Design the drive-end cover of a vacuum pump, 400 a year. It closes an evacuated oil sump, holds the shaft seals and carries the motor.

Datum: its joint, midway between level shafts 135 mm apart; the left one, seen from the motor, is driven. The joint is a 156 mm radius oval. An O-ring seals it, in a 5.2 mm wide groove of the bearing plate on 126.5 mm radii. On 140 mm radii lie eight M12 screws, 25° and 75° from horizontal, and 10 mm dowels at (126.7, 126.9) and (-184.9, -76.2). Sump oil stands 73 mm down; a 176 mm splash disc reaches 59 mm out.

The seal housing seats at 134 mm, held by four M6 screws on 114 mm, with 98 mm and, further in, 90 mm diameters. Oil lies between them at atmospheric pressure, fed by an M16 x 1.5 oiler on top. For horizontal flow the pump lies on its left side, seen from the motor, and the oiler moves to the right side, which is then on top. The motor seats at 311 mm: FF265, 230 mm spigot, four M12 on 265 mm, 48 kg, 57 N·m peak. A coupling fan at 152 mm needs air; its 212 mm guard enters from the motor end, and is screwed down at 134 mm by four M6 on 184 mm.

Seals and motor must share one axis, so sump, seal wall and motor lantern are a single grey iron casting, with both seats bored in one set-up. Sand casting with a core gives the three rooms one behind another: sump, seal oil, coupling.

The seal oil room lies between two walls, bored 90 and 98 mm for the seal housing. Beyond it the lantern's wall is 13.5 mm thick. Its 214 mm bore lets the 212 mm guard through.

Air enters by seven slots, 17 mm wide, near the motor. It leaves by vents 22 mm wide beside the fan.

The lantern would cover the four left-hand cover screws. Flutes along its full length keep them open to a key. The outside narrows from 156 to 150 mm radius, so the pattern draws.

The level plug's M16 mouth is centred 66 mm below the shafts. Its lower edge is thus about at the oil level, and filling stops when oil spills. This serves vertical flow only. For horizontal flow the plug lies at the bottom, some 113 mm below the driven shaft, and the splash disc, which reaches 88 mm, would miss the oil. A second level port must be added, on an inner boss between the two upper left flutes, so that oil then spills 73 mm below that shaft.

CAD program (CadQuery, mm):

```python
"""Drive cover."""

from math import atan, atan2, cos, degrees, radians, sin, tan
import cadquery as cq

CENTRES = 135
ROTOR_X = CENTRES / 2
BODY_R = 156                    # housing, plates and covers share one oval
PLATE_T = 21
WALL = 11
EDGE_R, ROOT_R = 4, 3           # of cast edges and inside corners
EDGE_BREAK = 0.5                # chamfer on the cut edges that a hand meets
RUN_OUT = 0.1                   # a cove ends this far inside the faces that it joins
DRAFT = 1.1                     # degrees, on cast walls that have no taper of their own
SCREW_BOSS_D = 22
BOLT_R, BOLT_ANGLES, DOWEL_ANGLE = 140, (25, 75), 65
LOWER_DOWEL_ANGLE = 213         # not opposite the upper one, so that no plate or cover goes on upside down
DOWEL_D, DOWEL_L, DOWEL_IN, DOWEL_VENT_D = 10, 50, 18, 8
COVER_DOWEL_D = DOWEL_D + 0.1
DOWEL_FLOAT = 0.25              # each way, in the lower dowel's slot; the pitches of two pieces differ by 0.11 at most
COVER_DOWEL_L = DOWEL_L - DOWEL_IN - PLATE_T + 0.5
COVER_FLANGE_T, BOLT_SEAT_Z, BOLT_SEAT_D = 20, 18, 20
COVER_MOUTH_R = 120
NOTCH_R, NOTCH_WALL, LIP_R = 17, 9, 6
TOP_NOTCH = [(79, 175), (86, 117), (121, 117), (152, 175)]
DOWEL_NOTCH = [(79, 175), (83, 117), (123, 104), (200, 158)]
SIDE_NOTCH = [(199, 135), (174, 43), (245, 27), (245, 135)]
NOTCH_INSET = 4.5               # long flutes begin this much smaller, and open out with their draft
DRAIN_Z = 42
PLUG_BOSS_D = 32
OIL_LEVEL = -73
DRIVE_COVER_L, SUMP_EDGE_R = 81, 8
LANTERN_L, LANTERN_END_R, LANTERN_BLEND, SUMP_INSET = 311, 150, 9, 0.3
LANTERN_TAPER = degrees(atan((BODY_R - LANTERN_END_R) / LANTERN_L))
LANTERN_ROOM_R, LANTERN_RING_T, LANTERN_BORE, MOTOR_SEAT_L, MOTOR_LEAD_IN = 137, 24, 214, 5, 1   # a wall of 13.5
FACE_PLUG = (170, -8)
LEVEL_PLUG, LEVEL_PLUG_Z, LEVEL_PLUG_ANGLE = (-181, OIL_LEVEL + 7), 45, 165   # square to the wall of the lower left flute; oil spills from it at the level
SEAL_ROOM_R, SEAL_ROOM_Z, SEAL_WALL_Z, SEAL_BOSS_D, SEAL_BOSS_L = 138, (92, 126), 134, 136, 24   # 1.6 litres of oil round the shaft seals
DISH_R, DISH_Z = 96, 77
OILER_Z = 116
VENT_Z, VENT_W, VENT_POST_R = 148.5, 22, 126
SUNK_POST, SUNK_POST_R = (132, 140), 149   # the long vent runs on over it
VENTS = [(4, 26), (34, 56), (64, 86), (97, 172)]   # degrees, above and below
INTAKE_Z, INTAKE_W, INTAKE_L, NOTCH_INTAKE_L, INTAKE_R = 260, 17, 56, 44, 5
INTAKES = [0, 52, 106, 156, -156, -106, -52]   # degrees
SLIP = 0.04
CARTRIDGE_D = 98
CARTRIDGE_L = 59
CARTRIDGE_PCD = 114
NOSE_D = 90
CARTRIDGE_THREAD_L = 14
CARTRIDGE_LEAD_IN = 3
GUARD_SEAT = 3
GUARD_PCD = 184
GUARD_THREAD_L = 12
MOTOR_PCD = 265
MOTOR_SPIGOT_D = 230
MOTOR_SEAT_D = MOTOR_SPIGOT_D + SLIP
PITCH = {3: 0.5, 5: 0.8, 6: 1, 8: 1.25, 12: 1.75, 16: 2}
TAP_DRILL = {5: 4.2, 6: 5, 8: 6.8, 12: 10.2, 16: 14}
CLEAR = {3: 3.4, 5: 5.5, 6: 6.6, 8: 9, 12: 13.5}
PLUG_D = 16
PLUG_L = 12
PLUG_HEAD_T = 3
PLUG_SPOT_D = 25
PLUG_SINK = 2.5
PLUG_THREAD_L = 24


def polar(r, angle, x=0):
    return x + r * cos(radians(angle)), r * sin(radians(angle))


def circle_of(d, n=4, start=45):
    """Places on a circle about the lantern's axis."""
    return [polar(d / 2, start + k * 360 / n, -ROTOR_X) for k in range(n)]


def radial(x, r, angle, z):
    """A seat on a round wall about (x, 0), its z pointing outward."""
    return (cq.Location((*polar(r, angle, x), z))
            * cq.Location((0, 0, 0), (0, 0, 1), angle)
            * cq.Location((0, 0, 0), (0, 1, 0), 90))


def lean(length, angle=DRAFT):
    return length * tan(radians(angle))


def lantern_r(z):
    return BODY_R + (LANTERN_END_R - BODY_R) * z / LANTERN_L


def flipped(points, sx, sy):
    return [(sx * x, sy * y) for x, y in points][::sx * sy]


QUARTERS = [(1, 1), (-1, 1), (-1, -1), (1, -1)]
BOLTS = [p for q in QUARTERS for p in flipped([polar(BOLT_R, a, ROTOR_X) for a in BOLT_ANGLES], *q)]
DOWELS = [polar(BOLT_R, DOWEL_ANGLE, ROTOR_X), polar(BOLT_R, LOWER_DOWEL_ANGLE, -ROTOR_X)]
DOWEL_SLOT_ANGLE = degrees(atan2(DOWELS[0][1] - DOWELS[1][1], DOWELS[0][0] - DOWELS[1][0]))    # it points to the upper dowel
AXES = [(-ROTOR_X, 0), (ROTOR_X, 0)]
DRIVE_FLUTES = [(flipped(notch, *q), NOTCH_INSET if q[0] < 0 else 0) for q in QUARTERS for notch in (DOWEL_NOTCH if q == (1, 1) else TOP_NOTCH, SIDE_NOTCH)]
FLIP = cq.Location((0, 0, 0), (1, 0, 0), 180)
DRIVE_COVER_PLUGS = [cq.Location((*FACE_PLUG, DRIVE_COVER_L - PLUG_SINK)),                              # sump filler
                     cq.Location((*LEVEL_PLUG, 0)) * radial(0, 0, LEVEL_PLUG_ANGLE, LEVEL_PLUG_Z),      # sump level
                     radial(0, lantern_r(DRAIN_Z) - PLUG_SINK, 270, DRAIN_Z),                  # sump drain
                     radial(-ROTOR_X, lantern_r(OILER_Z) - PLUG_SINK, 0, OILER_Z),             # the oiler's port for horizontal flow
                     radial(-ROTOR_X, lantern_r(OILER_Z) - PLUG_SINK, 270, OILER_Z)]           # seal oil drain
OILER_PORT = radial(-ROTOR_X, lantern_r(OILER_Z) - PLUG_SINK, 90, OILER_Z)


def fused(shapes):
    return cq.Workplane(obj=shapes[0].fuse(*shapes[1:]).clean())


def turned(points):
    """A round piece about the z axis, from half its section as (radius, z)."""
    return cq.Workplane("XZ").polyline(points).close().revolve(360, (0, 0, 0), (0, 1, 0))


def drafted(corners, r, start, end, angle=DRAFT):
    """A prism that runs round its corners, counterclockwise, at a distance r, narrowing upward by the angle."""
    height = end - start
    corners = [cq.Vector(*corner) for corner in corners]
    half = [(0, 0), (r, 0), (r - lean(height, angle), height), (0, height)]
    pieces = []
    if len(corners) > 2:
        pieces.append(cq.Workplane("XY", origin=(0, 0, start)).polyline(corners).close().extrude(height).val())
    for a, b, c in zip(corners, corners[1:] + corners[:1], corners[2:] + corners[:2]):
        side = b - a
        turn = degrees(side.getAngle(c - b))
        wall = cq.Workplane(cq.Plane(b + cq.Vector(0, 0, start), cq.Vector(side.y, -side.x, 0), side * -1))
        pieces.append(wall.polyline(half).close().extrude(side.Length).val())
        pieces.append(wall.polyline(half).close().revolve(turn, (0, 0, 0), (0, 1, 0)).val())
    return fused(pieces)


def round_centres(points, r):
    """The centres of the rounds of radius r in the corners of an outline."""
    points = [cq.Vector(*point) for point in points]
    centres = []
    for before, corner, after in zip(points[-1:] + points[:-1], points, points[1:] + points[:1]):
        u, v = (before - corner).normalized(), (after - corner).normalized()
        centre = corner + (u + v) * (r / u.cross(v).Length)
        centres.append((centre.x, centre.y))
    return centres


def flutes(shapes, end, wall=0):
    """The flutes that give the key room at a cover's screws; with a wall, what stands round them in the rooms."""
    start = 0 if wall else COVER_FLANGE_T
    parts = []
    for points, inset in shapes:
        r = NOTCH_R + wall - inset + lean(start)
        flute = drafted(round_centres(points, NOTCH_R), r, start, end + 1, -DRAFT)
        if not wall:
            flute = flute.faces("<Z").edges().fillet(ROOT_R)
        parts.append(flute.val())
    return fused(parts)


def sharp_edges(body):
    edges = []
    for edge in body.val().Edges():
        pair = edge.ancestors(body.val(), "Face").Faces()
        if len(pair) == 2:
            middle = edge.positionAt(0.5)
            if pair[0].normalAt(middle).dot(pair[1].normalAt(middle)) < 0.99:
                edges.append(edge)
    return edges


def boss(d, height, angle=8):
    """A cast boss with a rounded edge, widening down from z = 0."""
    cone = cq.Solid.makeCone(d / 2 + lean(height, angle), d / 2, height, cq.Vector(0, 0, -height), cq.Vector(0, 0, 1))
    return cq.Workplane(obj=cone).faces(">Z").edges().fillet(2).val()


def with_roots(room, bosses, r):
    """A cored room with bosses standing in it; their roots are rounded by r."""
    whole = room
    for piece in bosses:
        whole = whole.cut(cq.Workplane(obj=piece))
    old = cq.Compound.makeCompound([edge for shape in (room.val(), *bosses) for edge in shape.Edges()])
    roots = [edge for edge in whole.val().Edges()
             if old.distance(cq.Vertex.makeVertex(*edge.positionAt(0.5).toTuple())) > 1e-3]
    return whole.newObject(roots).fillet(r)


def inner_boss(port, d=PLUG_BOSS_D - 2, depth=PLUG_L, height=WALL):
    """The boss that lengthens a port's thread inside a cored room"""
    return boss(d, height).moved(port * cq.Location((0, 0, -depth)) * FLIP)


def cove(d, r):
    """The fillet between a round wall of diameter d and a ceiling at z = 0."""
    wall, top = d / 2 - RUN_OUT, RUN_OUT
    middle = r * cos(radians(45))
    return (
        cq.Workplane("XZ")
        .moveTo(0, 1)
        .lineTo(wall + r, 1)
        .lineTo(wall + r, top)
        .threePointArc((wall + r - middle, top - r + middle), (wall, top - r))
        .lineTo(0, top - r)
        .close()
        .revolve(360, (0, 0, 0), (0, 1, 0))
        .val()
    )


def fluted_room(plain_room, walls):
    """A cored room with the walls of the flutes standing in it, and all its corners rounded"""
    room = plain_room.cut(walls)
    room = room.newObject([edge for edge in sharp_edges(room) if edge.BoundingBox().zlen > 1]).fillet(EDGE_R + 1)
    return room.newObject(sharp_edges(room)).fillet(ROOT_R)


def sump_room(r, end, angle, shapes):
    """The oil room of a cover, and its mouth in the flange"""
    mouth = cq.Workplane("XY").slot2D(CENTRES + 2 * COVER_MOUTH_R, 2 * COVER_MOUTH_R).extrude(COVER_FLANGE_T)
    mouth = mouth.cut(flutes(shapes, end, NOTCH_WALL + EDGE_R))
    mouth = mouth.newObject([edge for edge in sharp_edges(mouth) if edge.BoundingBox().zlen > 1]).fillet(NOTCH_R)
    return mouth.union(fluted_room(drafted(AXES, r, COVER_FLANGE_T, end, angle), flutes(shapes, end, NOTCH_WALL)))


def lantern_room(r, start, end):
    """A cored room about the lantern's axis"""
    room = cq.Solid.makeCone(r + lean(end - start), r, end - start, cq.Vector(-ROTOR_X, 0, start), cq.Vector(0, 0, 1))
    return fluted_room(cq.Workplane(obj=room), flutes([flute for flute in DRIVE_FLUTES if flute[1]], end, NOTCH_WALL))


def sector(outer, inner, a, b, width):
    """A ring sector about the z axis between two angles, at the height of the vents."""
    return (
        cq.Workplane("XZ")
        .moveTo((outer + inner) / 2, VENT_Z)
        .rect(outer - inner, width)
        .revolve(b - a, (0, 0, 0), (0, 1, 0))
        .rotate((0, 0, 0), (0, 0, 1), a)
    )


def tapped(d, depth):
    """A blind tapped hole, drilled three pitches deeper than its thread."""
    drill, end = TAP_DRILL[d], depth + 3 * PITCH[d]
    return turned([(0, 0), (d / 2, 0), (d / 2, -depth), (drill / 2, -depth), (drill / 2, -end), (0, -end - 0.3 * drill)]).val()


def plug_port(depth=PLUG_THREAD_L):
    """Spot face and thread M16 x 1.5."""
    return turned([(0, 2 * PLUG_HEAD_T), (PLUG_SPOT_D / 2, 2 * PLUG_HEAD_T), (PLUG_SPOT_D / 2, 0),
                   (PLUG_D / 2, 0), (PLUG_D / 2, -depth), (0, -depth)]).val()


def cover_holes():
    """Screw holes with their spot faces, and dowel holes."""
    top = COVER_FLANGE_T + ROOT_R
    screw = turned([(0, 0), (CLEAR[12] / 2, 0), (CLEAR[12] / 2, BOLT_SEAT_Z),
                    (BOLT_SEAT_D / 2, BOLT_SEAT_Z), (BOLT_SEAT_D / 2, top), (0, top)]).val()
    # a round hole for the upper dowel, and for the lower one a slot in line with it
    upper = cq.Workplane("XY").center(*DOWELS[0]).circle(COVER_DOWEL_D / 2).extrude(COVER_DOWEL_L)
    lower = (
        cq.Workplane("XY")
        .center(*DOWELS[1])
        .slot2D(2 * DOWEL_FLOAT + COVER_DOWEL_D, COVER_DOWEL_D, DOWEL_SLOT_ANGLE)
        .extrude(COVER_DOWEL_L)
    )
    return [screw.moved(cq.Location((x, y, 0))) for x, y in BOLTS] + [upper.val(), lower.val()]


def lips(body, below):
    """The sharp edges of a cover between its joint face and a height."""
    return [edge for edge in sharp_edges(body) if 1 < edge.positionAt(0.5).z < below]


def drive_cover_body():
    """The outside of the drive cover: the sump, and the lantern that grows out of it in line with the driving rotor."""
    top = DRIVE_COVER_L + 2 * LANTERN_BLEND
    root, neck = (lantern_r(z) - 2 * SUMP_INSET for z in (DRIVE_COVER_L, top))
    shoulder = (
        turned([(root, DRIVE_COVER_L), (2 * BODY_R, DRIVE_COVER_L), (2 * BODY_R, top), (neck, top)])
        .faces("<Z").edges(cq.selectors.RadiusNthSelector(0)).fillet(LANTERN_BLEND)
        .rotate((0, 0, 0), (0, 0, 1), 180)
        .translate((-ROTOR_X, 0, 0))
    )
    right = cq.Workplane("XY", origin=(-ROTOR_X, 0, 0)).box(4 * BODY_R, 4 * BODY_R, 4 * BODY_R, centered=(False, True, True))
    body = drafted(AXES, BODY_R - SUMP_INSET, 0, top, LANTERN_TAPER).intersect(right).cut(shoulder)
    body = body.newObject([edge for edge in lips(body, top - 1) if edge.positionAt(0.5).x > 1 - ROTOR_X]).fillet(SUMP_EDGE_R)

    lantern = cq.Solid.makeCone(BODY_R, LANTERN_END_R, LANTERN_L, cq.Vector(-ROTOR_X, 0, 0), cq.Vector(0, 0, 1))
    body = body.union(cq.Workplane(obj=lantern)).cut(flutes(DRIVE_FLUTES, LANTERN_L))
    return body.newObject([edge for edge in lips(body, LANTERN_L - 1) if edge.positionAt(0.5).x < -ROTOR_X]
                          + [edge for edge in lips(body, DRIVE_COVER_L + 1) if edge.positionAt(0.5).x > ROTOR_X]).fillet(LIP_R)


def drive_cover_rooms():
    """Sump, seal oil room and coupling room"""
    sump = sump_room(lantern_r(COVER_FLANGE_T) - WALL, DRIVE_COVER_L - WALL, DRAFT, DRIVE_FLUTES)
    sump = with_roots(sump, [inner_boss(port) for port in DRIVE_COVER_PLUGS[:3]], 2)
    dish = boss(2 * DISH_R, WALL, 30).moved(cq.Location((-ROTOR_X, 0, DISH_Z)))
    sump = sump.union(cq.Workplane(obj=dish))

    seal_room = lantern_room(SEAL_ROOM_R, *SEAL_ROOM_Z)
    for d, places in ((SEAL_BOSS_D, AXES[:1]), (SCREW_BOSS_D, circle_of(GUARD_PCD))):    # keep the screw holes of seal housing and guard blind
        for x, y in places:
            stub = boss(d, SEAL_BOSS_L, DRAFT).moved(cq.Location((x, y, SEAL_WALL_Z - SEAL_BOSS_L)) * FLIP)
            seal_room = seal_room.cut(cq.Workplane(obj=stub))
        for x, y in places:
            seal_room = seal_room.cut(cq.Workplane(obj=cove(d, EDGE_R).moved(cq.Location((x, y, SEAL_ROOM_Z[1])))))

    coupling_room = lantern_room(LANTERN_ROOM_R, SEAL_WALL_Z + GUARD_SEAT, LANTERN_L - LANTERN_RING_T)
    return sump.union(seal_room).union(coupling_room)


def lantern_windows():
    """Cooling air enters by the slots near the motor, and leaves by the vents."""
    inner, outer = LANTERN_BORE / 2 - WALL, BODY_R + WALL
    # the posts beside the flutes end blunt
    throat = cq.Workplane("XY", origin=(0, 0, VENT_Z)).cylinder(VENT_W, VENT_POST_R).edges("%CIRCLE").fillet(ROOT_R)
    vents = fused([sector(outer, inner, a, b, VENT_W).edges("%LINE and (not |Z)").fillet(EDGE_R).val()
                   for a, b in VENTS + [(-b, -a) for a, b in VENTS]])
    a, b = SUNK_POST
    for first, last in ((a, b), (-b, -a)):
        vents = vents.cut(sector(SUNK_POST_R, inner, first, last, 2 * VENT_W))
    windows = [vents.union(throat).translate((-ROTOR_X, 0, 0)).val()]
    for angle in INTAKES:
        intake = (
            cq.Workplane("XY")
            .box(INTAKE_W, NOTCH_INTAKE_L if abs(angle) > 90 else INTAKE_L, BODY_R - inner, centered=(True, True, False))
            .edges("|Z").fillet(INTAKE_R)
        )
        windows.append(intake.val().moved(radial(-ROTOR_X, inner, angle, INTAKE_Z)))
    return fused(windows)


# seat of the seal housing
lead_in = lean(CARTRIDGE_LEAD_IN, 30)
seal_seat = turned([
    (0, SEAL_WALL_Z - CARTRIDGE_L),
    (NOSE_D / 2, SEAL_WALL_Z - CARTRIDGE_L),
    (NOSE_D / 2, SEAL_ROOM_Z[0] - CARTRIDGE_LEAD_IN),
    (NOSE_D / 2 + lead_in, SEAL_ROOM_Z[0]),
    (CARTRIDGE_D / 2, SEAL_ROOM_Z[0]),
    (CARTRIDGE_D / 2, SEAL_WALL_Z - CARTRIDGE_LEAD_IN),
    (CARTRIDGE_D / 2 + lead_in, SEAL_WALL_Z),
    (0, SEAL_WALL_Z),
]).translate((-ROTOR_X, 0, 0))
holes = [seal_seat.val()]
for pcd, thread_l in ((CARTRIDGE_PCD, CARTRIDGE_THREAD_L), (GUARD_PCD, GUARD_THREAD_L)):
    holes += [tapped(6, thread_l).moved(cq.Location((x, y, SEAL_WALL_Z))) for x, y in circle_of(pcd)]

# motor seat: IEC 60072 FF265
motor_seat = turned([
    (0, SEAL_WALL_Z),
    (LANTERN_BORE / 2, SEAL_WALL_Z),
    (LANTERN_BORE / 2, LANTERN_L - MOTOR_SEAT_L),
    (MOTOR_SEAT_D / 2, LANTERN_L - MOTOR_SEAT_L),
    (MOTOR_SEAT_D / 2, LANTERN_L - MOTOR_LEAD_IN),
    (MOTOR_SEAT_D / 2 + lean(MOTOR_LEAD_IN, 30), LANTERN_L),
    (0, LANTERN_L),
]).translate((-ROTOR_X, 0, 0))
holes.append(motor_seat.val())
for x, y in circle_of(MOTOR_PCD):
    holes.append(cq.Workplane("XY", origin=(x, y, LANTERN_L)).circle(6).extrude(-(LANTERN_RING_T + 3)).val())

holes += [plug_port().moved(port) for port in (*DRIVE_COVER_PLUGS, OILER_PORT)]
holes += cover_holes()
# this dowel hole opens into its flute
holes.append(cq.Workplane("XY").center(*DOWELS[0]).circle(DOWEL_VENT_D / 2).extrude(COVER_FLANGE_T + 1).val())

cover = (
    drive_cover_body()
    .faces("<Z or >Z").edges().chamfer(EDGE_BREAK)
    .cut(drive_cover_rooms())
    .cut(lantern_windows())
    .cut(fused(holes))
)

result = cover
```
